- Closes the motor housing of a spinning-cone spray head, and hangs the head from a clamp on the spray arm.
- Datum: the housing's top rim; heights are positive upward.
- Housing: 34 mm outside, 28.2 inside. Two M3 × 10 screws come in through its 2.9 mm wall from opposite sides, at -4.
- Motor: rear face at -8, a 10 mm boss up to -5.5. Two solder tabs rise to -3, 11 mm from the axis, on a line square to the screws.
- Clamp: bore 12, 22 mm high. On inner heads it grips from 35 to 57, on outer heads from 5 to 27. One part must serve both.
- A 3 mm lead leaves upward through a bung for a 7 mm hole.
- Load: a head of about 0.2 kg, 3 g in a hard landing.
- Chemical mist; 400 a year.

One turned piece of 6061 can be both lid and stem. The stem is 11.96 mm, to slide in the clamp, and runs from 4 to 58 mm above the rim. That covers both clamp heights, so inner and outer heads share the part.

A 34 mm flange, 4 mm thick, sits on the rim. Below it a 28 mm plug reaches 7.5 mm into the housing and stops 0.5 mm above the motor. A 13 mm slot milled across the plug clears the boss, the tabs and their wires. The metal left on each side takes the M3 threads, and the screws end just short of the slot.

The 7 mm bore carries the lead and holds the bung. The stem stays strong all the same: even if the 6 N of a hard landing acted sideways, some 77 mm below the higher clamp, it would give only 460 / 148 = 3 MPa.

The part in CadQuery (millimetres):

```python
"""Atomiser cap, upright as fitted. z = 0 is the tip of the spinning cone, 92 below the housing's top rim."""

import cadquery as cq

LEAD_IN = 0.5
STEM_D = 12
HOUSING_TOP = 92
STEM_TOP = 150

stem_r = (STEM_D - 0.04) / 2

result = (
    cq.Workplane("XZ")
    .polyline([
        (3.5, HOUSING_TOP - 7.5),
        (14 - LEAD_IN, HOUSING_TOP - 7.5),
        (14, HOUSING_TOP - 7.5 + LEAD_IN),
        (14, HOUSING_TOP),
        (17 - LEAD_IN, HOUSING_TOP),
        (17, HOUSING_TOP + LEAD_IN),
        (17, HOUSING_TOP + 4 - LEAD_IN),
        (17 - LEAD_IN, HOUSING_TOP + 4),
        (stem_r, HOUSING_TOP + 4),
        (stem_r, STEM_TOP - LEAD_IN),
        (stem_r - LEAD_IN, STEM_TOP),
        (3.5, STEM_TOP),
    ])
    .close()
    .revolve(360, (0, 0, 0), (0, 1, 0))
    # room for the motor's rear boss, its tabs and their wires
    .cut(cq.Workplane("XY", origin=(0, 0, HOUSING_TOP - 7.5)).rect(30, 13).extrude(7.5))
    .cut(cq.Workplane("XZ", origin=(0, 0, HOUSING_TOP - 4)).circle(1.5).extrude(17, both=True))
)
```
